The underside of a cup gripper has to be closed round its moving fingers, and the same part carries the camera. Datum: the tool axis.

- The cover's inner wall follows three merged rectangles: 117.6 × 75.6 mm at x = 1, corners 19.8; 28.6 × 161.6 at x = 0, corners 3.8; 42.6 × 39.6 at x = −63.5, corners 4.8.
- Two fingers, 7.938 mm thick, move from y = ±66 to ±44 and must be stopped at both ends. They press with 33 N, briefly 67 N.
- Camera, 70 g: nose 24 × 32 mm at x = −68, M3 threads at x = −49, y = ±10.
- Four standoffs with M3 threads at x = ±28, y = ±6.
- A 5 mm hexagon key must reach four screws above, on a 50 mm circle at 45° and every 90° on.
- 1,500 a year.

Everything asked for lies in one plane, so this is a flat sheet, laser cut from 5052 in one pass and never bent.

The outline keeps 0.6 mm from the cover's wall all round, enough to drop in without fitting.

The finger slots are also the stops. Each is 29.94 mm long, which is the stroke of 22 mm plus the finger, and 9.34 mm wide, so a finger touches only at the ends. No separate stop pieces are needed. At 3.04 mm the sheet offers the fingers a solid edge and carries the camera easily.

The camera's window has 0.6 mm of play round the nose. Six 3.4 mm holes take the screws of camera and standoffs. Four 8 mm holes let the key, 5.8 mm over its corners, through to the screws above, so the gripper can come off the arm with this part in place.

The part in CadQuery (millimetres):

```python
"""Gripper sole."""

import cadquery as cq

CLEAR = {2: 2.4, 2.5: 2.9, 3: 3.4, 4: 4.5, 5: 5.5, 6: 6.6}
TOOL_BOLT_R = 25
COVER_WALL = 2.2
COVER_BOXES = [(-60, 62, 40, 22), (-16.5, 16.5, 83, 6), (-87, -40, 22, 7)]  # x from, x to, half width, corner
FINGER_Y = 66
FINGER_D = 7.938
JAW_TRAVEL = 22
SOLE_POSTS = (28, 6)
SOLE = 3.04
KEY_HOLE = 8  # in the sole, in line with the four flange screws
CAMERA_X, CAMERA_NOSE, CAMERA_SCREWS = -68, (24, 32, 10), (-49, 10)


def pair(x, half):
    return [(x, y) for y in (-half, half)]


def corners(x, y):
    return [(a * x, b * y) for a in (-1, 1) for b in (-1, 1)]


def rounded_plate(x, length, width, corner):
    return (
        cq.Workplane("XY")
        .center(x, 0)
        .rect(length, width)
        .extrude(SOLE)
        .edges("|Z")
        .fillet(corner)
    )


less = COVER_WALL + 0.6
body, wings, camera_end = [
    rounded_plate((x0 + x1) / 2, x1 - x0 - 2 * less, 2 * half - 2 * less, corner - less)
    for x0, x1, half, corner in COVER_BOXES
]
camera_opening = rounded_plate(CAMERA_X, CAMERA_NOSE[0] + 1.2, CAMERA_NOSE[1] + 1.2, 3.6)

result = (
    body.union(wings)
    .union(camera_end)
    .cut(camera_opening)
    .faces(">Z")
    .workplane(origin=(0, 0, SOLE))
    .pushPoints(pair(0, FINGER_Y - JAW_TRAVEL / 2))
    .slot2D(JAW_TRAVEL + FINGER_D, FINGER_D + 1.4, 90)  # its ends stop the fingers
    .cutThruAll()
    .pushPoints(corners(*SOLE_POSTS) + pair(*CAMERA_SCREWS))
    .circle(CLEAR[3] / 2)
    .cutThruAll()
    .polarArray(TOOL_BOLT_R, 45, 360, 4)
    .circle(KEY_HOLE / 2)
    .cutThruAll()
)
```
